A 0.95 kg radio-controlled buggy can hit a wall at 2.9 m/s. Its bumper takes that blow, which is about 4 J, and passes it to the front axle housing.

Datum: x forward from the car's middle, y from the centre line, z from the floor (mm).

- The housing's nose ends at x = 158. It spans y = ±21.5 and z = 35 to 54.5.
- The nose has a slot, 26.6 mm wide, 2.4 mm high and 11.5 mm deep, with its floor at z = 42.
- Two 2.6 mm screws cross the slot vertically at x = 152.5, y = ±8.5.
- The front wheels reach x = 149.5, and their inner sides lie at y = ±60.
- The bumper may reach at most 45 mm ahead of the nose, and must stay 18 mm off the floor.
- It should look like a desert racer's tubular guard. 100,000 a year.

Four joules into a thin frame calls for a tough plastic, so I mould the bumper in PA6.

A tongue 26 mm wide and 2.4 mm thick enters the nose's slot by 10.8 mm, and the two screws pass through it. It only has to hold the bumper on. Around it a hollow mount, as wide and high as the nose, stands 0.2 mm off the nose's face, so in a crash it backs up against the housing and takes most of the load off the screws.

The frame leans forward by about 30° and is cored from behind, which leaves side walls of about 2 mm. Front walls of 3.2 to 3.5 mm on its rails would cool late, sink and warp the frame. So the cores reach to 2.5 mm behind the front of the rails, measured along x, which leaves 2.5 × cos 30° = 2.2 mm. They taper with the bevelled edges, where 1.6 to 2.8 mm is left. Two upright skids at y = ±18 reach furthest forward, to x = 195.5, and meet a wall first, almost in line with the mount's sides. The lowest point is 29.8 mm above the floor.

The mould parts on the leaning plane. A slide from above makes the tongue's two vertical holes and the window in the mount's top, which that draw can't.

The model, in CadQuery:

```python
"""Front bumper."""

from math import atan2, radians, tan
import cadquery as cq

DRAFT = 1
SLIGHT = tan(radians(0.65))  # a slight draft, as a slope
CLEAR = 2.9
SIDES = (1, -1)
AXLE_X = 107.5
WHEEL_R = 42
NOSE_END = 50.5
NOSE_SCREWS = ((45, 8.5), (45, -8.5))
TONGUE_T, TONGUE_HALF, TONGUE_REACH = 2.4, 13, 11
BUMPER_FOOT, BUMPER_LEAN, BUMPER_DEPTH, SKID_Y = (164.5, 31), 0.57, 11, 18
BUMPER_PLAN = ((22, 68.5), (48, 71), (55, 73.5), (58, 69.5), (45.5, 31), (37, 30))
BUMPER_BOW = ((22, 60.8, 68.2, -7, 6), (45, 62.6, 70.4, -BUMPER_DEPTH, 3))  # the top rail sweeps forward: y, its bottom and top, its back and front
BUMPER_WINDOW = ((21, 60), (44.5, 62), (35, 38), (21, 38))
SKID_Z, SKID_FACE, BUMPER_SLOT, MOUNT = (29.8, 74.5), ((193.5, 71), (195.5, 58.5), (177.3, 30)), (-15, 15, 55, 60.5), (-21.5, 21.5, 35, 54.5)
MOUNT_X, MOUNT_WINDOW = AXLE_X + NOSE_END + 0.2, (162.5, 169, -4, 4)


def left_and_right(half):
    """A whole outline across the car from its left half."""
    return [*half, *((-y, z) for y, z in reversed(half) if y)]


def rectangle(x0, x1, y0, y1):
    return [(x0, y0), (x1, y0), (x1, y1), (x0, y1)]


def shrunk(points, by):
    """The outline moved inward, with mitred corners."""
    ring = [cq.Vector(*p) for p in points]
    way = 1 if sum(a.cross(b).z for a, b in zip(ring, ring[1:] + ring[:1])) > 0 else -1
    normals = [cq.Vector(0, 0, way).cross(b - a).normalized() for a, b in zip(ring, ring[1:] + ring[:1])]
    return [(p + (m + n) * (by / (1 + m.dot(n)))).toTuple()[:2] for p, m, n in zip(ring, normals[-1:] + normals, normals)]


def polyhedron(outlines):
    """The solid enclosed by flat faces with these outlines."""
    faces = [cq.Face.makeFromWires(cq.Wire.makePolygon(p, close=True)) for p in outlines]
    return cq.Solid.makeSolid(cq.Shell.makeShell(faces))


def faceted(*loops):
    """A ruled loft with flat faces through outlines whose edges are parallel."""
    sides = [(a[k - 1], a[k], b[k], b[k - 1]) for a, b in zip(loops, loops[1:]) for k in range(len(a))]
    return polyhedron([loops[0], loops[-1], *sides])


def hull(points):
    """The smallest convex solid around the points."""
    points = [cq.Vector(*p) for p in points]
    planes = {}  # the points on each outer plane, and its normal
    for i, a in enumerate(points):
        for j in range(i):
            for k in range(j):
                normal = (points[j] - a).cross(points[k] - a)
                if normal.Length < 1e-6:
                    continue
                normal = normal.normalized()
                heights = [(p - a).dot(normal) for p in points]
                if min(heights) > -1e-6 or max(heights) < 1e-6:
                    planes[tuple(n for n, h in enumerate(heights) if abs(h) < 1e-6)] = normal

    def around(corners, normal):
        middle = sum(corners, cq.Vector(0, 0, 0)) * (1 / len(corners))
        u = corners[0] - middle
        v = normal.cross(u)
        return sorted(corners, key=lambda p: atan2((p - middle).dot(v), (p - middle).dot(u)))

    return polyhedron([around([points[n] for n in on], normal) for on, normal in planes.items()])


def pad(points, z0, z1, taper=DRAFT, plane="XY"):
    """The outline at z0, extruded to z1 with draft; it grows if taper is negative."""
    frame = cq.Plane.named(plane)
    end = shrunk(points, abs(z1 - z0) * tan(radians(taper)))
    return faceted(*([frame.toWorldCoords((*p, z)) for p in loop] for loop, z in ((points, z0), (end, z1))))


def group(solids):
    """Several solids on one stack, to be joined or cut together."""
    return cq.Workplane("XY").newObject(list(solids))


def bumper_x(z, ahead=0):
    """The leaning plane in which the front bumper's frame is widest."""
    return BUMPER_FOOT[0] + (z - BUMPER_FOOT[1]) * BUMPER_LEAN + ahead


def leaning(points, *rows):
    """A loft through an outline across the car: rows of (distance ahead of that plane, inset)."""
    return faceted(*([(bumper_x(z, ahead), y, z) for y, z in shrunk(points, inset)] for ahead, inset in rows))


def tongue(face):
    # Goes into the slot in the axle housing's nose, where two screws pass through it
    section = rectangle(-TONGUE_HALF, TONGUE_HALF, WHEEL_R, WHEEL_R + TONGUE_T)
    rows = ((MOUNT_X - TONGUE_REACH, 0.3), (MOUNT_X - TONGUE_REACH + 1, 0), (face, 0))
    plate = faceted(*([(x, y, z) for y, z in shrunk(section, lead_in + (MOUNT_X - 2.9 - x) * SLIGHT)] for x, lead_in in rows))
    screws = cq.Workplane("XY", origin=(AXLE_X, 0, WHEEL_R - 1)).pushPoints(NOSE_SCREWS).circle(CLEAR / 2).extrude(5)
    return cq.Workplane(obj=plate).cut(screws)


def skid(side):
    """One of the two deep ribs on the front bumper."""
    profile = [*SKID_FACE, (bumper_x(SKID_Z[0]), SKID_Z[0]), (bumper_x(30, -9), 30.2), (bumper_x(69, -6), 69), (186.5, 74.2), (bumper_x(SKID_Z[1]), SKID_Z[1])]
    return hull([(x, side * SKID_Y + s * (4 - abs(x - bumper_x(z)) * 0.02), z) for x, z in profile for s in SIDES])


def skid_hollows(side):
    # Cored from behind: under, inside and above the mount
    pockets = ((0, 1.9, [(155, 31.6), (176.4, 32), (177.8, 34.2), (155, 34.6)]),
               (-0.45, 1.45, [(bumper_x(37.5, -1), 37.5), (179.7, 37.8), (188.6, 51.7), (bumper_x(52, -1), 52)]),
               (0, 1.9, [(164, 54.8), (191, 55.3), (193.3, 58.8), (191.5, 70), (188.6, 72.3), (164, 72.8)]))
    return [hull([(x, side * (SKID_Y + shift) + s * (half - (x - bumper_x(z)) * SLIGHT), z) for x, z in profile for s in SIDES]) for shift, half, profile in pockets]


def bow(depth):
    """The swept nose of the top rail, this far under its skin."""
    def section(side, y, low, high, _, front):
        corners = ((-2 * depth, low + depth), (front - 1.5 - depth, low + 0.4 + depth), (front - 1.25 * depth, low + 2.6 + 0.5 * depth), (front - 1.25 * depth, high - 3),
                   (front - 1.8 - 0.5 * depth, high - 0.5 - depth), (-2 * depth, high - depth))
        return [(bumper_x(z, ahead), side * (y - depth - ahead * 0.2), z) for ahead, z in corners]
    inner, outer = BUMPER_BOW
    rows = [section(-1, *outer), section(-1, *inner), section(1, *inner), section(1, *outer)]
    return [hull(a + b) for a, b in zip(rows, rows[1:])]


def bow_relief():
    """What the sweep leaves open behind the top rail; between the skids only a slim bar is left."""
    corners = [(y, back, z) for y, _, _, back, _ in BUMPER_BOW for z in (57, 76)] + [(BUMPER_BOW[1][0], -20, z) for z in (56.4, 76)]
    return [hull([(bumper_x(z, ahead), s * y, z) for y, ahead, z in corners for s in SIDES]), leaning(rectangle(-14.6, 14.6, 58, 76), (-20, -0.3), (-2.5, 0))]


plan, back = left_and_right(BUMPER_PLAN), -BUMPER_DEPTH
windows = [[(s * y, z) for y, z in BUMPER_WINDOW] for s in SIDES] + [rectangle(*BUMPER_SLOT)]
mount = rectangle(*MOUNT)

room = (
    cq.Workplane(obj=leaning(plan, (back - 1, 1.9), (-0.8, 2.1), (1, 3.6)))  # tapers with the frame's bevel
    .union(group(bow(2)))
    .cut(leaning(rectangle(-22.5, 22.5, 25, 56), (-0.2, 0), (2, -0.1)))  # the panel between the skids is set back, so the core stops earlier
    .cut(group(leaning(w, (back - 2, -1.5), (2, -2.1)) for w in windows))
    .cut(group(leaning(rectangle(y - 0.7, y + 0.7, 61, 76), (back - 2, 0.15), (5, -0.05)) for y in (-46, -34, 0, 34, 46)))
)

bumper = (
    cq.Workplane(obj=leaning(plan, (back, 0.25), (0, 0), (3.5, 3)))
    .cut(group(leaning(w, (back - 1, -0.25), (0, 0), (4, -0.9)) for w in windows))
    .cut(leaning(rectangle(-14.5, 14.5, 25, 53.5), (1.8, 0), (5, -0.2)))
    .cut(group(bow_relief()))
    .union(group(bow(0) + [skid(s) for s in SIDES]))
    .cut(room)
    .union(hull([(MOUNT_X, y, z) for y, z in shrunk(mount, 0.35)] + [(bumper_x(z, 0.2), y, z) for y, z in mount]))
    .cut(hull([(MOUNT_X - 1, y, z) for y, z in shrunk(mount, 1.9)] + [(bumper_x(z, -0.2), y, z) for y, z in shrunk(mount, 2.25)]))
    .cut(group(hollow for s in SIDES for hollow in skid_hollows(s)))
    .cut(pad(rectangle(-22.6, 22.6, 20, 60), MOUNT_X, 140, -DRAFT, "YZ"))
    .union(tongue(bumper_x(WHEEL_R, 1.2)))
    .cut(pad(rectangle(*MOUNT_WINDOW), 56, 51.5))
)

result = bumper
```
